- Guides the 7.97 mm hardened rod of an air gripper where it leaves the cylinder.
- Datum: the outer face of the aluminium wall. The seat is a 10 mm H7 hole, 3 mm deep from that face; a recess 15.5 mm across surrounds it outside.
- Behind the seat lies the rod's lip seal. At 8 bar it pushes this piece outward with 23 N. Its lip touches the rod about 1.55 mm behind the seat.
- The rod travels 4.5 mm. Fully back, its head stops 1.05 mm outside the datum.
- Side load from the rod: up to 195 N.
- The rod length that the seal runs on should never come out into the dirt.
- 5 to 60 °C, greased; fitted from outside; 800 a year.

Phosphor bronze runs well on a hardened, greased rod and cuts cleanly from bar. Seat, flange and reamed bore come from one chucking, so they are concentric.

The barrel fills the 3 mm seat. A 13 mm flange, 0.8 mm thick, stops it at the right depth as it is pressed in and leaves the rod's head 0.25 mm. Together they make 3.8 mm of length. The seal's track moves out to 4.5 - 1.55 = 2.95 mm ahead of the seat's inner end, so it stays covered.

Less its edges, the bore bears over 3.35 mm: 195 N / (8 × 3.35) = 7.3 MPa, light for bronze.

The flange can't resist the seal, which pushes outward, so the fit alone must. The outside is 10.04 mm js7 for that reason. Pressing closes the bore by about 0.03 mm, so it is reamed to 8.03 mm beforehand. Grip at 60 °C is to be tested.

The part in build123d (millimetres):

```python
"""Rod bush. Pressed in from the front up to its flange, and driven out from the rear. It covers the seal's whole track on the rod.

z = 0 is the inner end of the barrel, and z points outward, to the front. The datum, the wall's outer face, is at z = 3."""

from build123d import *

EDGE = 0.3  # broken edges and small lead-ins
SLOT_Z = 26  # outside of the front wall; this and WALL_Z are heights from the rear face of the gripper's body
WALL_Z = 20  # inside of the front wall
BUSH_D, BUSH_PRESS = 10, 0.04  # one hole through the wall; seat H7, bush js7
BUSH_FLANGE_D, BUSH_FLANGE_T = 13, 0.8  # lies on the outer face of the wall
BUSH_BORE, BUSH_EDGE = 8.03, 0.15  # closes by 0.03 as the bush is pressed in
ROD_SEAL_ROOM = 2.2
SEAL_LIP_L = 0.8  # half-open groove: the seal snaps in and is hooked out over this lip, with the bush in place
BUSH_Z = WALL_Z + SEAL_LIP_L + ROD_SEAL_ROOM
BUSH_L = SLOT_Z - BUSH_Z
UP = (Align.CENTER, Align.CENTER, Align.MIN)


def rim(piece, diameter, z):
    """The edges round the z axis of that diameter, at that height."""
    circles = piece.edges().filter_by(GeomType.CIRCLE)
    return circles.filter_by(lambda e: abs(e.radius - diameter / 2) < 1e-3 and (e.arc_center - Vector(0, 0, z)).length < 1e-3)


outside, length = BUSH_D + BUSH_PRESS, BUSH_L + BUSH_FLANGE_T
with BuildPart() as bush:
    Cylinder(outside / 2, BUSH_L, align=UP)
    with Locations((0, 0, BUSH_L)):
        Cylinder(BUSH_FLANGE_D / 2, BUSH_FLANGE_T, align=UP)
    Hole(BUSH_BORE / 2)
    chamfer(rim(bush, outside, 0) + rim(bush, BUSH_BORE, 0), BUSH_EDGE)
    chamfer(rim(bush, BUSH_BORE, length), EDGE)

result = bush.part
```
